Two toothed belts in series turn a robot's tool. This upright shaft takes power from the upper belt's pulley and passes it to the lower belt.

Datum: middle of the lower belt, z up, in mm.
- Lower belt: GT, 5 pitch, 15 wide, 1.2 thick outside its pitch line, on 18 teeth; pulls 387 N at the peak. It must not climb off at either side.
- Upper belt: 145 N at z = 16, on a pulley with a 12 bore, which stands between z = 9.5 and 22.5 and is driven by a key 4 wide and 10 long.
- Two ball bearings, 12 bore and 8 wide, at z = 22.5 to 30.5 and 55.5 to 63.5, with a loose spacer between. Pulley, inner rings and spacer must be clamped as one stack.
- Housing floor at z = -20.5.
- 1,000 needed each year.

Bending is greatest at the lower bearing. Even if both belts pulled the same way, it would be 387 × 26.5 + 145 × 10.5 = 11.8 N m, or 69 MPa in a 12 mm shaft. The tension of the slack strands comes on top, but even double the load would make only 139 MPa. C45 carries that with a wide margin and gives hard-wearing teeth.

I cut the 18 teeth on the shaft itself. That saves a key and a fit, and the pinion runs true with the bearing seats because its blank is turned together with them. Above the teeth a flared flange, 34 mm across, stands 1.5 mm over the belt's back; its upper face is the shoulder for the pulley. The lower end stays open for tooth cutting, and has a 10 mm recess and an M5 thread for a separate flange.

The upper flange is a separate steel ring, 1.5 mm thick with a 12 mm bore, clamped between the teeth and the pulley. In one piece with the shaft it would stand 5.2 mm above the roots of the teeth, square across the ends of their grooves, and leave the cutter no run-out. With a loose ring, the 12 mm journal starts at the upper end of the teeth, and the cutter runs out over it. The ring's lower face is flat out to 28 mm across, and from there slopes 0.5 mm away from the belt up to the rim. Its bore is chamfered 0.5 mm at the lower end, to clear the corner of the journal. The ring is one more piece to turn, and it must go on before the key, which stands 1.5 mm out of the journal.

With the ring, the stack above the teeth is 55.5 mm high, but the journal is only 55 mm long. A washer and a screw in the upper M5 thread therefore press on the bearing ring and not on the shaft's end.

The model, in FreeCAD:

```python
"""Idler shaft, z up; z = 0 is the pinion's lower end, 8.5 mm below the middle of the lower belt.
That belt's pinion is cut on the shaft, open at both ends; its upper flange is a loose ring under the pulley, and the lower one is screwed on."""

import math
import FreeCAD as App
import Part
from FreeCAD import Vector


def polar(radius, angle):
    return Vector(radius * math.cos(math.radians(angle)), radius * math.sin(math.radians(angle)), 0)


def mirrored(point):
    """The same point on the -y side."""
    return Vector(point.x, -point.y, point.z)


def rise(run, angle):
    return run * math.tan(math.radians(angle))


PITCH = {5: 0.8}
TAP_DRILL = {5: 4.2}
DRILL_POINT = 140
LEAD_IN, PILOT_PLAY = 0.5, 0.04  # chamfer of bores and spigots; what comes off a spigot
KEY_WIDTH, KEY_LENGTH, KEY_SUNK, KEY_AT = 4, 10, 2.5, 24.5
GT5_PITCH, GT5_LAND, GT5_GROOVE, GT5_DEPTH, GT5_EDGE = 5, 0.57, 3.175, 2.0, 0.5
PINION_TEETH = 18
SHAFT_D, SHAFT_FACE, SHAFT_LENGTH, SHAFT_TAP = 12, 16.5, 71.5, 10  # the upper flange, a loose ring, lies on the face
NOSE_D, NOSE_H = 10, 1


def drill_depth(d, depth):
    """The full diameter under a blind thread goes three pitches deeper."""
    return depth + 3 * PITCH[d]


def tapped(d, depth):
    """A blind tapped hole, from z = 0 down."""
    r, deep = TAP_DRILL[d] / 2, drill_depth(d, depth)
    point = rise(r, 90 - DRILL_POINT / 2)
    thread = Part.makeCylinder(d / 2, depth, Vector(0, 0, -depth))
    drill = Part.makeCylinder(r, deep, Vector(0, 0, -deep))
    tip = Part.makeCone(0, r, point, Vector(0, 0, -deep - point))
    return thread.multiFuse([drill, tip]).removeSplitter()


def tip_radius(teeth):
    return teeth * GT5_PITCH / (2 * math.pi) - GT5_LAND


def pulley_grooves(teeth, low, high):
    """The flared grooves of a toothed pulley; the first lies on +x."""
    # The centres of the root radius and of the tip radius on +y, which touch
    tip = tip_radius(teeth)
    root, edge, apart = tip - GT5_DEPTH + GT5_GROOVE / 2, tip + 0.02 - GT5_EDGE, GT5_GROOVE / 2 + GT5_EDGE
    angle = math.degrees(math.acos((root ** 2 + edge ** 2 - apart ** 2) / (2 * root * edge)))
    root_centre, edge_centre = Vector(root, 0, 0), polar(edge, angle)

    flank = edge_centre + (root_centre - edge_centre) * (GT5_EDGE / apart)
    crest = polar(edge + GT5_EDGE, angle)
    clear = polar(edge + GT5_GROOVE, angle)
    middle = edge_centre + ((crest + flank) * 0.5 - edge_centre).normalize() * GT5_EDGE
    bottom = Vector(root - GT5_GROOVE / 2, 0, 0)

    outline = Part.Wire([
        Part.Arc(flank, bottom, mirrored(flank)).toShape(),
        Part.Arc(mirrored(flank), mirrored(middle), mirrored(crest)).toShape(),
        Part.LineSegment(mirrored(crest), mirrored(clear)).toShape(),
        Part.LineSegment(mirrored(clear), clear).toShape(),
        Part.LineSegment(clear, crest).toShape(),
        Part.Arc(crest, middle, flank).toShape(),
    ])
    groove = Part.Face(outline).extrude(Vector(0, 0, high - low))
    groove.translate(Vector(0, 0, low))
    return [groove.rotated(Vector(0, 0, 0), Vector(0, 0, 1), i * 360 / teeth) for i in range(teeth)]


def key_seat(shaft_d):
    """A parallel key with round ends, as it lies in the +x side of a shaft."""
    x, r = shaft_d / 2 - KEY_SUNK, KEY_WIDTH / 2
    low, high = KEY_AT - KEY_LENGTH / 2, KEY_AT + KEY_LENGTH / 2
    outline = Part.Wire([
        Part.LineSegment(Vector(x, r, low + r), Vector(x, r, high - r)).toShape(),
        Part.Arc(Vector(x, r, high - r), Vector(x, 0, high), Vector(x, -r, high - r)).toShape(),
        Part.LineSegment(Vector(x, -r, high - r), Vector(x, -r, low + r)).toShape(),
        Part.Arc(Vector(x, -r, low + r), Vector(x, 0, low), Vector(x, r, low + r)).toShape(),
    ])
    return Part.Face(outline).extrude(Vector(KEY_WIDTH, 0, 0))


r = (SHAFT_D - PILOT_PLAY / 4) / 2
pinion = Part.makeCylinder(tip_radius(PINION_TEETH), SHAFT_FACE)
rod = Part.makeCylinder(r, SHAFT_LENGTH - LEAD_IN - SHAFT_FACE, Vector(0, 0, SHAFT_FACE))
chamfer = Part.makeCone(r, r - LEAD_IN, LEAD_IN, Vector(0, 0, SHAFT_LENGTH - LEAD_IN))
shaft = pinion.multiFuse([rod, chamfer]).removeSplitter()

shaft = shaft.cut(pulley_grooves(PINION_TEETH, 0, SHAFT_FACE))
shaft = shaft.cut(key_seat(SHAFT_D))
shaft = shaft.cut(Part.makeCylinder(NOSE_D / 2, NOSE_H + LEAD_IN))
hole = tapped(5, SHAFT_TAP)
shaft = shaft.cut(hole.translated(Vector(0, 0, SHAFT_LENGTH)))
shaft = shaft.cut(hole.rotated(Vector(0, 0, 0), Vector(1, 0, 0), 180))

result = shaft.removeSplitter()
Part.show(result)
```
